Halfway up a robot's hollow cast arm is a hand hole, 110 mm across, through which fitters reach a cable clip and an earth screw. It needs a lid. The machined face round the hole is 146 across and has four M6 threads on a 128 circle, the first at 45°. The lid carries no load beyond a knock or a hand leaning on it, but has to keep foundry dust off the cables and come off on site with an ordinary key. 300 are needed a year.

With no load to carry and only a flat face to meet, the lid is a plain disc, laser cut from 3 mm mild steel and painted like the arm. A pressed or cast lid would need a tool that 300 a year do not repay.

It is 144 across, 1 mm a side inside the machined face, so that no edge overhangs to catch. Four 6.6 holes on the 128 circle take M6 screws. Between them and the hand hole 5.7 mm of flat face remain, an unbroken track for liquid sealant, which keeps dust out without a groove or a gasket.

The model, in CadQuery:

```python
"""Arm cover. It shuts the hand hole"""

import cadquery as cq

CLEAR = {3: 3.4, 4: 4.5, 5: 5.5, 6: 6.6, 8: 9, 10: 11, 12: 13.5, 16: 17.5, 20: 22}
HUB_COVER_T = 3
ARM_COVER_D = 144
ARM_COVER_RING = (128, 4)

circle, count = ARM_COVER_RING

result = (
    cq.Workplane("XY")
    .circle(ARM_COVER_D / 2)
    # Points on a bolt circle.
    .polarArray(circle / 2, 180 / count, 360, count)
    .circle(CLEAR[6] / 2)
    .extrude(HUB_COVER_T)
)
```
